Design the plate that a pallet pushes back when it is fully on a stacker's forks. It swings on a crosswise hinge. Positions are ahead of and below that axis, and sideways from the truck's middle.

- Two ears carry it, 384 to 392 mm out. The hinge blocks beside them reach 9 mm ahead.
- Springs 365 mm out, 94 mm below, push it forward.
- A switch faces it in the middle, 11 mm ahead and 96 mm below, with 8 mm range. It must see the plate only when pressed home.
- Home is a rest 9 mm ahead, 114 mm below, beyond each fork. Four stops, 17 mm ahead and 86 mm below, back it against pushes of up to 2 kN.
- The forks' tops are 124 mm below. Where the lower edge swings, weld feet rise up to 9 mm from them, at 120 to 165 and 295 to 315 mm either side.
- 150 a year.

The plate must hang well clear of the switch, yet pass close by the hinge blocks. So it is cranked. The upper part lies 15 mm ahead of the axis, and two bends bring the lower part out to 42 mm. Free, it stands 31 mm from the switch. After a swing of 17° it lies 3 to 4 mm away.

In that position the lower bend is about as far forward as any part of the plate and lies right in front of the four stops. The pallet's push goes straight through the sheet, which is why 2.5 mm mild steel will do. It is laser-cut and bent on the brake.

At 810 mm the flap covers both springs and hinge blocks. Its lower edge hangs 10 mm over the forks and dips to about 2 mm as it swings, which would strike the weld feet. Four notches, 14 mm deep and 3 mm wider than the feet on each side, let them through.

CAD program (FreeCAD, mm):

```python
"""Flap."""

import FreeCAD as App
import Part
from FreeCAD import Vector

SIDES = (-1, 1)


def both(*points):
    """Each point and its twin across the centre line."""
    return [(side * x, y) for side in SIDES for x, y in points]


LEG_X = 235
FORK_W = 180
BAR_W = 20
FORK_OUT = LEG_X + FORK_W / 2
HOOP_T = 10
GUSSET_X = (FORK_OUT - FORK_W, FORK_OUT - HOOP_T - BAR_W)
KNEE_T = 25
WING_W = 80
WING_D = 60
PIVOT_Y = 243
PIVOT_Z = 124
FLAP_T, FLAP_R, FLAP_W = 2.5, 3, 2 * (FORK_OUT + WING_W)
FLAP_LINE = [(258, 136), (258, 112), (285, 47), (285, 10)]  # its face toward the carriage
FLAP_NOTCH = (3, 14)  # room beside and over the feet of gussets and knees


def moved(points, by):
    return [(x + by[0], y + by[1]) for x, y in points]


def round_off(solid, radius, corner):
    """Rounds the edge along X whose middle is the given point."""
    edges = [e for e in solid.Edges if (e.CenterOfMass - corner).Length < 0.001]
    return solid.makeFillet(radius, edges)


def folded(line, thickness, radius, width):
    """A bent sheet that lies left of a line of corners in YZ; radius is the inside one."""
    points = [Vector(0, y, z) for y, z in line]
    ways = [(b - a).normalize() for a, b in zip(points, points[1:])]
    lefts = [Vector(0, -w.z, w.y) for w in ways]
    far = [p + (a + b) * (thickness / (1 + a.dot(b))) for p, a, b in zip(points, lefts[:1] + lefts, lefts + lefts[-1:])]
    section = Part.Face(Part.makePolygon(points + far[::-1] + points[:1]))
    section.translate(Vector(-width / 2, 0, 0))
    sheet = section.extrude(Vector(width, 0, 0))
    for k in range(1, len(points) - 1):
        inner, outer = (far[k], points[k]) if ways[k - 1].cross(ways[k]).x > 0 else (points[k], far[k])
        sheet = round_off(sheet, radius, inner)
        sheet = round_off(sheet, radius + thickness, outer)
    return sheet


flap = folded(moved(FLAP_LINE, (-PIVOT_Y, -PIVOT_Z)), FLAP_T, FLAP_R, FLAP_W)

notches = []
for x, knee in zip(GUSSET_X, (KNEE_T, 0)):
    width, height = BAR_W + knee + 2 * FLAP_NOTCH[0], 2 * FLAP_NOTCH[1]
    for cx, cz in both((x + (BAR_W - knee) / 2, FLAP_LINE[-1][1] - PIVOT_Z)):
        notch = Part.makeBox(width, WING_D, height, Vector(cx - width / 2, 0, cz - height / 2))
        notches.append(notch.makeFillet(3, [e for e in notch.Edges if abs(e.Length - WING_D) < 0.001]))

result = flap.cut(notches)
Part.show(result)
```
